- Closes the rear of a robot's turret round the foot of an upright motor and its wiring; keeps out spatter. Origin on the swivel axis; x forward, z up from the mounting face.
- Casting: a tail with machined sides 114 mm apart, ending at x −232, top at z 198; M4 threads in both sides at x −218 and −182, z 187. Ahead of x −158 the box stands in a bay 130 mm wide with its floor no higher than z 198.
- Motor: 86 mm square, centred at x −106; it rises out of the box under a separate hood, which needs M4 threads at x −142 and −124, z 255, both sides.
- Left: battery pack, four M4 on 62 × 34 mm about x −194, z 220; its 12 mm socket at z 210.
- Right: cable box, M4 at x −223 and −175, z 231; 35 mm grommet at x −199, z 219.

Three bends in 2 mm DC01 make this box: a short top, a back and two long cheeks. The top ends at x −160, so the motor stands free ahead of it and the hood closes the rest. Laser and press brake need no tooling of their own.

The cheeks step along their lower edge. Behind x −158 they reach down to z 180 and overlap the tail, where the screws go in. Ahead of it they end at z 201, at least 3 mm above the bay's floor.

Folded sheet varies, so the inside is 114.6 mm wide, 0.3 mm a side over the casting. I leave the corners unwelded: the cheeks can spring, and the four tail screws draw them against the machined sides.

Sheet of 2 mm is too thin for good M4 threads. The ten places for hood, battery and cable box get 5.4 mm holes for self-clinching nuts. The box is tumbled and powder-coated.

The part in CadQuery (millimetres):

```python
"""Turret box."""

import cadquery as cq

SHEET, BEND_R, SEAM = 2, 2, 0.5
COVER_PLAY = 0.3
CLEARANCE = {3: 3.4, 4: 4.5, 5: 5.5, 6: 6.6, 8: 9, 10: 11, 14: 15.5, 16: 18}
DECK = 194
TAIL_W = 114
TURRET_BOX = [(-160, 269), (-237, 269), (-237, 180)]
OUTER_R = BEND_R + SHEET

CLINCH_HOLE = 5.4
TAIL_SCREWS = [(-218, 187), (-182, 187)]
TURRET_BOX_W = TAIL_W + 2 * (COVER_PLAY + SHEET)
HOOD_SCREWS = [(-142, 255), (-124, 255)]
BATTERY_SCREWS = [(-194 + i * 31, 220 + j * 17) for i in (-1, 1) for j in (-1, 1)]
BATTERY_SOCKET = (-194, 210)  # the pack plugs into the box's wall as it is screwed on
SERVICE_PORT = (-199, 219)
GROMMET_HOLE = 35
SERVICE_SCREWS = [(-199 + x, 219 + 12) for x in (-24, 24)]  # and two of the tail's screws, which hold the box to the casting

front, top = TURRET_BOX[0]
back, bottom = TURRET_BOX[2]
side_y = TURRET_BOX_W / 2
narrow, wide = side_y - OUTER_R, side_y - SHEET - SEAM
bend_z = top - OUTER_R  # where the bends end
relief_z = bend_z - 1  # where the leaves widen below the bends


def drilled(side, places, d):
    """Holes through one cheek, at places (x, z)."""
    return (
        cq.Workplane("XZ", origin=(0, side * side_y, 0))
        .pushPoints(places)
        .circle(d / 2)
        .extrude(SHEET + 1, both=True)
    )


# top, with the bends to both cheeks
roof = (
    cq.Workplane("YZ", origin=(back + OUTER_R, 0, 0))
    .moveTo(-side_y, relief_z)
    .lineTo(-side_y, bend_z)
    .tangentArcPoint((-narrow, top), relative=False)
    .lineTo(narrow, top)
    .tangentArcPoint((side_y, bend_z), relative=False)
    .lineTo(side_y, relief_z)
    .lineTo(side_y - SHEET, relief_z)
    .lineTo(side_y - SHEET, bend_z)
    .tangentArcPoint((narrow, top - SHEET), relative=False)
    .lineTo(-narrow, top - SHEET)
    .tangentArcPoint((-side_y + SHEET, bend_z), relative=False)
    .lineTo(-side_y + SHEET, relief_z)
    .close()
    .extrude(front - back - OUTER_R)
)

# strip that bends from the top into the back
strip = (
    cq.Workplane("XZ")
    .moveTo(back, relief_z)
    .lineTo(back, bend_z)
    .tangentArcPoint((back + OUTER_R, top), relative=False)
    .lineTo(front, top)
    .lineTo(front, top - SHEET)
    .lineTo(back + OUTER_R, top - SHEET)
    .tangentArcPoint((back + SHEET, bend_z), relative=False)
    .lineTo(back + SHEET, relief_z)
    .close()
    .extrude(narrow, both=True)
)

back_leaf = cq.Workplane("XY", origin=(back, 0, bottom)).box(
    SHEET, 2 * wide, relief_z - bottom, centered=(False, True, False)
)

cheeks = (
    cq.Workplane("XZ", origin=(0, side_y, 0))
    .moveTo(-12, relief_z)
    .lineTo(back, relief_z)
    .lineTo(back, bottom)
    .lineTo(-158 - 3, bottom)
    .tangentArcPoint((-158, bottom + 3), relative=False)
    .lineTo(-158, DECK + 7 - 2)
    .tangentArcPoint((-158 + 2, DECK + 7), relative=False)
    .lineTo(-12, DECK + 7)
    .close()
    .extrude(SHEET)
    .mirror("XZ", union=True)
)

result = roof.union(strip).union(back_leaf).union(cheeks)

for side in (1, -1):
    result = result.cut(drilled(side, TAIL_SCREWS, CLEARANCE[4]))
    result = result.cut(drilled(side, HOOD_SCREWS, CLINCH_HOLE))

result = (
    result.cut(drilled(1, BATTERY_SCREWS, CLINCH_HOLE))
    .cut(drilled(1, [BATTERY_SOCKET], 12.4))
    .cut(drilled(-1, SERVICE_SCREWS, CLINCH_HOLE))
    .cut(drilled(-1, [SERVICE_PORT], GROMMET_HOLE))
)
```
